Datum: the axis of the presser bar and the sole's underside.

- Joins the hinged sole of a sewing machine's presser foot to its bar.
- Bar: 7.96 mm in diameter, ending 11 mm up, with an M4 thread across it 18 mm up. A screw comes from the left.
- The foot must come off sideways to the left, without moving the bar.
- Sole: hinged on a 2 mm pin, 9 mm in front of the axis and 6 mm up, between two ears 8.4 mm apart. Its flat top is 2.5 mm up.
- The sole should rock about 7° toe up and 2° toe down, then meet a stop.
- Needles: above 12 mm, stay less than 12 mm in front of the axis.
- Pressing force up to 77 N, with knocks from cross seams.
- 300 a year.

Two shapes meet here: a block that grips the bar and a narrow tongue that carries the sole. With a side channel and angled stops, that is a lot of milling from solid. I have it investment-cast in 42CrMo4 steel. Casting holds such sizes only to about 0.1 mm either way. The bar has just 0.04 mm of play in its channel, and 0.1 mm on the tongue's underside would shift the front stop by almost 3°. So both are cast with stock and milled to size. The screw's hole is drilled, and the pin's hole is reamed.

The block is 15 mm square and stands well back from the needles. An 8 mm channel, open to the right, fits the bar and ends in a floor 11 mm up, so the pressing force goes straight into the bar's end. One screw through the 3.5 mm left wall holds it. Take that out and the foot slides off sideways.

The tongue is 8 mm wide, with 0.2 mm of room at each ear. The pin is pressed into it. Its underside clears the sole by 0.3 mm, and its two lower corners act as the stops: the front one meets the sole at 7.5° toe up, the rear one at 2.5° toe down. No extra stop parts are needed.

The part in CadQuery (millimetres):

```python
"""Presser shank. The bar's axis stands at x = 0, y = 20, and z = 0 is the sole's underside; x runs to the right, y to the rear and z up."""

import cadquery as cq

PRESSER = (0, 20)
BAR_D = 8
IRON_FIT = 0.01
SMALL_PIN = 2  # the pin that hinges the sole
FOOT_HINGE = (11, 6)
FOOT_SEAT = 11
FOOT_SCREW = 18


def make_presser_shank():
    """Its channel is open to the right, so that the foot comes off the bar sideways. The corners of its tongue stop the sole."""
    y, (pin, z), eye = PRESSER[1], FOOT_HINGE, 1.6 * SMALL_PIN
    block = (
        cq.Workplane("YZ", origin=(-7.5, y, (8.8 + 24) / 2))
        .rect(15, 24 - 8.8)
        .extrude(15)
        .edges("|X")
        .fillet(1)
    )
    tongue = (
        cq.Workplane("YZ", origin=(-4, 0, 0))
        .polyline([
            (pin - eye, z - 2.5),
            (pin - 2.5, z - eye),
            (pin + 7, z - eye),
            (y + 4, 9),
            (y - 6, 10),
            (pin - eye, z + eye),
        ])
        .close()
        .extrude(8)
        .edges(cq.selectors.NearestToPointSelector((0, pin - eye, z + eye)))
        .fillet(3)
    )
    channel = (
        cq.Workplane("XY", origin=(6, y, FOOT_SEAT))
        .slot2D(12 + BAR_D, BAR_D)
        .extrude(14)
    )
    shank = block.union(tongue).cut(channel)
    shank = (
        shank.copyWorkplane(cq.Workplane("YZ", origin=(4, 0, 0)))
        .moveTo(*FOOT_HINGE)
        .circle((SMALL_PIN - IRON_FIT) / 2)
        .cutBlind(-9)
    )
    return (
        shank.copyWorkplane(cq.Workplane("YZ", origin=(-7.5, 0, 0)))
        .moveTo(y, FOOT_SCREW)
        .circle(4.5 / 2)
        .cutBlind(4.5)
    )


result = make_presser_shank()
```
